In the lower channel of a spring-balanced arm, this piece guides a 14 mm steel plunger and is the fixed end of the spring. Along the channel from the elbow pivot, the plunger's 22 mm shoulder must stop at 145 mm and a 16 mm washer on its far end at 200 mm, where the spring, 28 mm outside and 18.5 mm inside, also stands. The plunger runs 4 mm above the pivot's height; the channel is 33 mm wide inside, with its floor 13.5 mm below the pivot. A screw's end stands 1.5 mm proud of that floor, 168 mm out and 8 mm to one side. A tube of 29 mm bore round the spring needs support, and an M10 set screw, 180 mm out, presses a sprung pad up on the plunger. Spring and stop together push up to 4 kN toward the pivot. 200 a year.

The plunger slides a little at every lift, so the guide is itself the bearing: free-cutting brass against steel, with a reamed 14.03 mm bore along the full 55 mm between the two stops. No separate bush is needed.

The body is a block 30 mm wide and 35 mm high, sawn from bar. Its last 10 mm are milled to a 28.8 mm round spigot. The tube slips over that and is held by an M3 screw, and the spigot's end gives the spring and the washer one flat face.

Four M4 screws from below hold it to the channel's floor. At 4 kN each takes 1 kN in shear, and the outer two about 0.9 kN each in tension, since the push acts 17.5 mm above the floor. The M10 thread opens into the bore from below, through 10.5 mm of brass, so the drag is set from outside the arm. A shallow hole in the underside clears the end of a neighbouring screw.

The model, in FreeCAD:

```python
"""Spring guide."""

import math
import FreeCAD as App
import Part
from FreeCAD import Vector

BAR_END = 16
LOWER_WALL = 2.5
SPRING_RISE = 4
PLUNGER_D = 14
GUIDE_X = 145
GUIDE_L = 55
GUIDE_SPIGOT = 10
GUIDE_W = 30
GUIDE_H = 35
GUIDE_DRAG_X = 180
LINER_BORE = 29
COVER_SCREWS = [(168, -8), (368, -8)]
PITCH = {2.5: 0.45, 3: 0.5, 4: 0.7, 5: 0.8, 6: 1, 8: 1.25, 10: 1.5, 12: 1.75}
TAP_DRILL = {2.5: 2.05, 3: 2.5, 4: 3.3, 5: 4.2, 6: 5, 8: 6.8, 10: 8.5, 12: 10.2}
UP = Vector(0, 0, 1)
DOWN = Vector(0, 0, -1)
RIGHT = Vector(1, 0, 0)
SIDES = (-1, 1)


def tan(angle):
    return math.tan(math.radians(angle))


def at_z(spots, z):
    return [(x, y, z) for x, y in spots]


def drilled(spots, along, d, depth, blind=False, **work):
    """Rows of a hole table. depth: of the full diameter, or of the metal that a through hole passes."""
    return [dict(at=Vector(*p), along=along, d=d, depth=depth, blind=blind, **work) for p in spots]


def tapped(m, spots, along, depth, blind=False):
    return drilled(spots, along, TAP_DRILL[m], depth + 3 * PITCH[m] * blind, blind, tap=m, tap_depth=depth)


def reamed(d, spots, along, depth):
    return drilled(spots, along, round(d - 0.2, 1), depth, ream=d)


def drill(shape, table):
    """Cuts the holes of a table; threads stand at their major diameter."""
    tools = []
    for h in table:
        at, along, depth = h["at"], h["along"], h["depth"]
        r = h.get("ream", h["d"]) / 2
        mouth = h.get("tap", 2 * r) / 2
        if h["blind"]:
            tools.append(Part.makeCylinder(mouth, h.get("tap_depth", depth) + 1, at - along, along))
            if "tap" in h:
                tools.append(Part.makeCylinder(r, depth, at, along))
            tools.append(Part.makeCone(r, 0, r / tan(59), at + along * depth, along))
        else:
            tools.append(Part.makeCylinder(mouth, depth + 1.5, at - along, along))
    for tool in tools:
        shape = shape.cut(tool)
    return shape.removeSplitter()


GUIDE_LOW, SPRING_X = LOWER_WALL - BAR_END, GUIDE_X + GUIDE_L
LINER_START, GUIDE_SPIGOT_D = SPRING_X - GUIDE_SPIGOT, LINER_BORE - 0.2
LINER_SCREW_X = LINER_START + GUIDE_SPIGOT / 2
GUIDE_SCREWS = [(x, s * 11.5) for s in SIDES for x in (GUIDE_X + 8, LINER_START - 8)]
GUIDE_HOLES = [*reamed(PLUNGER_D + 0.03, [(GUIDE_X, 0, SPRING_RISE)], RIGHT, GUIDE_L), *tapped(10, [(GUIDE_DRAG_X, 0, GUIDE_LOW)], UP, 13),
               *tapped(4, at_z(GUIDE_SCREWS, GUIDE_LOW), UP, 9, blind=True), *drilled(at_z(COVER_SCREWS[:1], GUIDE_LOW), UP, 5, 2, blind=True),
               *tapped(3, [(LINER_SCREW_X, 0, SPRING_RISE + GUIDE_SPIGOT_D / 2)], DOWN, (GUIDE_SPIGOT_D - PLUNGER_D) / 2)]


def make_spring_guide():  # its spigot carries the liner, and the spring stands on the spigot's end
    guide = Part.makeBox(LINER_START - GUIDE_X, GUIDE_W, GUIDE_H, Vector(GUIDE_X, -GUIDE_W / 2, GUIDE_LOW))
    spigot = Part.makeCylinder(GUIDE_SPIGOT_D / 2, GUIDE_SPIGOT, Vector(LINER_START, 0, SPRING_RISE), RIGHT)
    guide = guide.fuse(spigot).removeSplitter()
    guide = guide.makeChamfer(0.5, [e for e in guide.Edges if e.CenterOfMass.x > SPRING_X - 0.01])
    return drill(guide, GUIDE_HOLES)


result = make_spring_guide()
Part.show(result)
```
